The power socket of a servo motor must stand clear of the housing, with room below for its soldered leads. Design the hollow stand between them. Datum: centre of the joint on the flat housing top, x to the motor's front, z up.

- Housing: M4 threads at y = ±11.5 mm.
- At x = −11 a lead bush with a flange 10 mm across and 1 mm high; it must be kept from lifting out.
- At the centre an M4 earth screw, 5.5 mm high; its tag reaches x = 5.7 and z = 8.7.
- Socket: 38 mm square flange, M3 screws on 30 × 30 mm, 0.8 mm gasket gap; contacts reach 9 mm below the flange, from an insert 25 mm across.
- Four leads need slack loops, so that the socket can be lifted for soldering.
- A 1.5 mm nitrile frame seals the foot: 41 mm outside, 32.4 mm opening.
- The stand must be earthed through the housing.
- Footprint up to 45 × 45 mm, height up to 30 mm. Volume: 10,000 a year.

Two things set the shape: a defined gasket squeeze and room for the leads. If the stand rested on rubber alone, screw torque would decide the squeeze and the earth path would be poor. So it stands on two milled feet, 31 × 8 mm and 1.15 mm high, inside the gasket. They squeeze the 1.5 mm sheet by 23% and touch bare housing metal.

It is die-cast in A380, with the hollow open at the top and drafted 2.2°. At 24.8 mm high the contacts end 16.6 mm above the housing. The fixing screws' heads sit on the 4 mm floor and end near 9 mm, so about 7 mm is left for the loops.

A 23 × 12 mm slot in the floor clears the leads, earth screw and tag. Its rear end stops about 1.3 mm short of the bush flange's edge, so the floor holds the bush down. Corner bosses in the 34 mm opening carry the socket's M3 threads.

The model, in build123d:

```python
"""Pedestal."""

import math
from build123d import *

STOCK = 0.5  # left on cast faces that are machined
CORE_DRAFT = 3.5
DEEP_DRAFT = 2.2
FILLET = 0.8
TAP_DRILL = {3: 2.5, 4: 3.3, 5: 4.2, 6: 5}
PITCH = {3: 0.5, 4: 0.7, 5: 0.8, 6: 1}
CLEARANCE = {3: 3.4, 4: 4.5, 5: 5.5}
DRILL_POINT = 140
PEDESTAL_W, PEDESTAL_H, PEDESTAL_CORNER, PEDESTAL_DRAFT, PEDESTAL_EDGE = 41, 24.8, 2.5, 1, 0.5
FOOT_H = 1.15
FOOT_L = 31
FOOT_W = 8
FOOT_CORNER = 2
FOOT_AT = (FOOT_L - FOOT_W) / 2
SOCKET_ROOM, SOCKET_BOSS_D, PEDESTAL_FLOOR = 34, 6, 4
PEDESTAL_SCREW = FOOT_AT
FLOOR_SLOT, FLOOR_SLOT_W, FLOOR_SLOT_AT = 23, 12, -3
SOCKET_PITCH = 30
SOCKET_THREAD_L = 5.6


def tan(degrees):
    return math.tan(math.radians(degrees))


def polar(radius, angle):
    return radius * math.cos(math.radians(angle)), radius * math.sin(math.radians(angle))


def turned(corners, angle):
    c, s = polar(1, angle)
    return [(x * c - y * s, x * s + y * c, *rest) for x, y, *rest in corners]


def rounding(before, corner, after):
    """Start, middle and end of the arc at a corner (x, y, radius)."""
    at, radius = Vector(corner[:2]), corner[2]
    u, v = (Vector(before[:2]) - at).normalized(), (Vector(after[:2]) - at).normalized()
    half = math.radians(u.get_angle(v)) / 2
    return [at + u * radius / math.tan(half), at + (u + v).normalized() * radius * (1 / math.sin(half) - 1), at + v * radius / math.tan(half)]


def outline(*corners):
    """A face through corners (x, y) or (x, y, radius)."""
    bends = [rounding(corners[k - 1], c, corners[(k + 1) % len(corners)]) if len(c) == 3 else [Vector(c)] for k, c in enumerate(corners)]
    edges = []
    for bend, following in zip(bends, bends[1:] + bends[:1]):
        if len(bend) == 3:
            edges.append(Edge.make_three_point_arc(*bend))
        if (following[0] - bend[-1]).length > 1e-6:
            edges.append(Edge.make_line(bend[-1], following[0]))
    face = Face(Wire(edges))
    return face if face.normal_at().Z > 0 else -face


def section(*corners):
    """A half section through corners (r, z), to be revolved about z."""
    return Plane.XZ * outline(*corners)


def tapped(size, depth):
    """Half section of a blind tapped hole that goes down from z = 0."""
    core, drilled = TAP_DRILL[size] / 2, depth + 2 * PITCH[size]
    return section((0, 0), (size / 2, 0), (size / 2, -depth), (core, -depth), (core, -drilled), (0, -drilled - core / tan(DRILL_POINT / 2)))


SOCKET_SCREWS = [(i * SOCKET_PITCH / 2, j * SOCKET_PITCH / 2) for i, j in ((1, 1), (-1, 1), (-1, -1), (1, -1))]
PEDESTAL_SCREWS = [(0, PEDESTAL_SCREW), (0, -PEDESTAL_SCREW)]
UP = (Align.CENTER, Align.CENTER, Align.MIN)


def socket_room():
    """The opening under a socket, with a boss in each corner for its screws."""
    wall, boss = SOCKET_ROOM / 2, (SOCKET_PITCH - SOCKET_BOSS_D) / 2
    return outline(*[corner for k in range(4) for corner in turned([(wall, boss, 1.5), (boss, boss, SOCKET_BOSS_D / 2 - 0.5), (boss, wall, 1.5)], 90 * k)])


def pedestal_core():
    """The pedestal's inside, with the openings in its floor."""
    with BuildPart() as core:
        extrude(Plane.XY.offset(PEDESTAL_H + STOCK) * socket_room(), amount=PEDESTAL_FLOOR - PEDESTAL_H - STOCK, taper=DEEP_DRAFT)
        fillet(core.faces().sort_by(Axis.Z)[0].edges(), FILLET)
        with BuildSketch(Plane.XY.offset(-STOCK)):
            with Locations((FLOOR_SLOT_AT, 0)):
                SlotOverall(FLOOR_SLOT, FLOOR_SLOT_W)
            with Locations(*PEDESTAL_SCREWS):
                Circle(CLEARANCE[4] / 2)
        extrude(amount=PEDESTAL_FLOOR + STOCK, taper=-1.6 * CORE_DRAFT)
    return core.part


PEDESTAL_PARTING = FOOT_H - STOCK


def pedestal_casting():
    """The power socket's pedestal as it leaves the die; z is up from the housing, and x to the front."""
    with BuildPart() as casting:
        with BuildSketch(Plane.XY.offset(PEDESTAL_PARTING)):
            RectangleRounded(PEDESTAL_W, PEDESTAL_W, PEDESTAL_CORNER)
        extrude(amount=PEDESTAL_H + STOCK - PEDESTAL_PARTING, taper=PEDESTAL_DRAFT)
        chamfer(casting.faces().sort_by(Axis.Z)[-1].edges(), PEDESTAL_EDGE + STOCK)
        with BuildSketch(Plane.XY.offset(PEDESTAL_PARTING)):  # the feet
            with Locations(*PEDESTAL_SCREWS):
                RectangleRounded(FOOT_L + 2 * STOCK, FOOT_W + 2 * STOCK, FOOT_CORNER + STOCK)
        extrude(amount=-FOOT_H, taper=2 * CORE_DRAFT)
        add(pedestal_core(), mode=Mode.SUBTRACT)
    return casting.part


with BuildPart() as pedestal:
    add(pedestal_casting())
    Box(2 * PEDESTAL_W, 2 * PEDESTAL_W, PEDESTAL_H, align=UP, mode=Mode.INTERSECT)
    with BuildSketch():  # the gasket's face, round the feet
        Rectangle(2 * PEDESTAL_W, 2 * PEDESTAL_W)
        with Locations(*PEDESTAL_SCREWS):
            RectangleRounded(FOOT_L, FOOT_W, FOOT_CORNER, mode=Mode.SUBTRACT)
    extrude(amount=FOOT_H, mode=Mode.SUBTRACT)
    with Locations(*[(x, y, PEDESTAL_H) for x, y in SOCKET_SCREWS]):
        add(Solid.revolve(tapped(3, SOCKET_THREAD_L), 360, Axis.Z), mode=Mode.SUBTRACT)

result = pedestal.part
```
